- Holds a shaft encoder's plate out from an upright, over a rotary table.
- Datum: the table's horizontal axis at the upright's outer face; x outward, y sideways, z up.
- Upright: three M3 screws come through it at y = -12, 0 and 12, z = 57.
- Encoder plate: its near face is at x = 94.5, with M3 screws at the same y and z.
- The table and its housing reach z = 50. A grease nipple rises to z = 53 from y = 20.9 outward and must stay reachable.
- The upright ends at z = 76.
- Load: encoder and plate, about 2 N at the outer end. The encoder must stay in line with the shaft.
- Indoors, 30 a year.

Droop would put the encoder out of line, so stiffness sets the section. A bar 40 mm wide and 8 mm thick has a second moment of 40 x 8³ / 12 = 1,707 mm⁴. Under 2 N at 94.5 mm it bends about 5 µm, far less than a flexible coupling accepts.

The width stops at y = ±20 so that the grease nipple stays free beside it. The thickness, centred on the screws, puts the underside at z = 53, 3 mm above the turning table.

It is milled from 6061-T6 flat bar. The two end faces set the encoder's distance and squareness, so they are cut to length and the threads follow in a jig. Each end has three M3 threads, 9 mm deep, which leave 2.5 mm of metal above and below.

The part in CadQuery (millimetres):

```python
"""Bracket bar. Here z = 0 is the height of the screws, 57 above the table's axis."""

import cadquery as cq

PITCH = {3: 0.5}
WIDTH, T, REACH = 40, 8, 94.5
SCREWS = (-12, 0, 12)


def tapped(body, side, points, m, depth):
    """A thread at its major diameter; a blind one is drilled two pitches further."""
    pitch = PITCH[m]
    return (
        body.faces(side)
        .workplane(origin=(0, 0, 0))
        .pushPoints(points)
        .cboreHole(m - pitch, m, depth, depth + 2 * pitch)
    )


def make_bracket_bar():
    bar = cq.Workplane("XY").box(REACH, WIDTH, T, centered=(False, True, True))
    for side in ("<X", ">X"):
        bar = tapped(bar, side, [(y, 0) for y in SCREWS], 3, 9)
    return bar


result = make_bracket_bar()
```
